Forty a year, please: the inboard half of the joint between a drone's landing leg and its skid. The datum is where their axes cross.

The skid is a 16 mm carbon tube, level, fore and aft. It has 3.4 mm holes 29 mm either side of the datum, square to the plane of leg and skid. The leg is a 20 mm carbon tube that leans 26° from upright, its top inboard, and starts 10 mm up from the datum. A 4 x 30 mm dowel passes through it parallel to the skid, 23.5 mm up. An outboard half follows your holes, 0.6 mm away.

The skid's end caps stand on ground 12 mm below its axis, and nothing else may touch. One leg may take all 250 N of a hard landing, at worst on one cap, 163 mm from the datum. Wet ground is normal.

The hard case is one cap touching first: 250 N x 163 mm = 41 N m trying to twist the skid out of the joint. The sleeve is therefore 76 mm long, with two bolts through the skid. Over their 58 mm spacing the twist makes about 700 N, which a drop test must prove.

Because the leg leans, the sleeve's rounded back would reach 11.7 mm below the skid's axis, almost to the ground. I cut its underside flat and level at 10 mm, which leaves 2 mm of clearance.

The half is 12.5 mm deep from the mid-plane, with 4.5 mm over the skid and 2.5 mm over the leg. Two hexagon pockets hold the skid bolts' lock nuts. Beside the leg, four 2.3 mm holes take thread-forming screws from outboard. The dowel has a 4.3 mm seat between them. PA12, printed in powder with the split face level, suits these crossing grooves and does not rot or rust.

The model, in build123d:

```python
"""Tee inner. The origin is the datum: the skid runs along x, the leg up along y, and z points inboard."""

from build123d import *

M3_CLEAR = 3.4
M3_POCKET = 5.8
PILOT_HOLE = 2.3
BIG_DOWEL = (4, 30)
PRINT_PLAY = 0.3
BIG_TUBE = 20
SMALL_TUBE = 16
SLIT = 0.6  # between the halves of every clamp
CAP_D = 24
LEG_ANGLE = 26
LEG_START = 10
BLOCK_SEAT = 10
TEE_T = 12.5
TEE_W = 40
TEE_H = 40
SLEEVE_LEN = 76
SLEEVE_TOP = 12
SLEEVE_R = 11
TEE_BOLTS = [(s * 14.5, h) for s in (-1, 1) for h in (14, 33)]
TEE_BLEND, TEE_CLEAR = 3, 2  # between sleeve and socket; over the ground
SKID_BOLTS = [(s * 29, 0) for s in (-1, 1)]  # through sleeve and skid
TEE_DOWEL_AT = 23.5
HIGH = (Align.CENTER, Align.CENTER, Align.MAX)
ALONG_X, ALONG_Y = (0, 90, 0), (90, 0, 0)
CUT = Mode.SUBTRACT


def nut_pockets(points, z):
    """Hexagons that trap an M3 nut."""
    with BuildSketch(Plane.XY.offset(z)) as pockets:
        with Locations(*points):
            RegularPolygon(M3_POCKET / 2, 6, major_radius=False)
    return pockets.sketch


def dowel_seat(dowel, turn=(0, 0, 0)):
    """The room that a pair of clamp halves leaves for a dowel through their tube."""
    with BuildPart() as seat:
        Cylinder((dowel[0] + PRINT_PLAY) / 2, dowel[1] + 2 * PRINT_PLAY, rotation=turn)
    return seat.part


hole = PILOT_HOLE
pockets = nut_pockets

with BuildPart() as tee:
    with BuildSketch(Plane.YZ) as sleeve:
        with Locations((-SLEEVE_R, SLIT / 2)):
            Rectangle(SLEEVE_R + SLEEVE_TOP, TEE_T - SLIT / 2, align=Align.MIN)
        fillet(sleeve.vertices().group_by(Axis.Y)[-1].sort_by(Axis.X)[0], SLEEVE_R)
        fillet(sleeve.vertices().group_by(Axis.X)[-1].sort_by(Axis.Y)[-1], 1.5)
        with Locations(Rot(0, 0, 180 - LEG_ANGLE) * Pos(CAP_D / 2 - TEE_CLEAR, 0)):  # level underside, so that only the caps touch down
            Rectangle(SLEEVE_R, 4 * SLEEVE_R, align=(Align.MIN, Align.CENTER), mode=CUT)
    extrude(amount=SLEEVE_LEN / 2, both=True)
    with BuildSketch(Plane.XY.offset(SLIT / 2)) as block:
        with Locations((0, 5)):
            Rectangle(TEE_W, TEE_H - 5, align=(Align.CENTER, Align.MIN))
        fillet(block.vertices().group_by(Axis.Y)[-1], 2.5)
    extrude(amount=TEE_T - SLIT / 2)
    with BuildSketch(Plane.XY.offset(SLIT / 2)):
        with Locations((0, SLEEVE_TOP)):
            Rectangle(TEE_W + 2 * TEE_BLEND, TEE_BLEND, align=(Align.CENTER, Align.MIN))
        with Locations((0, SLEEVE_TOP + TEE_BLEND)), GridLocations(TEE_W + 2 * TEE_BLEND, 1, 2, 1):
            Circle(TEE_BLEND, mode=CUT)
    extrude(amount=TEE_T - 2 - SLIT / 2)
    Cylinder(SMALL_TUBE / 2, SLEEVE_LEN, rotation=ALONG_X, mode=CUT)
    with Locations((0, LEG_START)):
        Cylinder(BIG_TUBE / 2, TEE_H, rotation=ALONG_Y, align=HIGH, mode=CUT)
    with Locations((0, TEE_DOWEL_AT)):
        add(dowel_seat(BIG_DOWEL, ALONG_X), mode=CUT)
    with Locations(*TEE_BOLTS):
        Hole(hole / 2)
    with Locations(*SKID_BOLTS):
        Hole(M3_CLEAR / 2)
    extrude(pockets(SKID_BOLTS, BLOCK_SEAT), TEE_T, mode=CUT)

result = tee.part
```
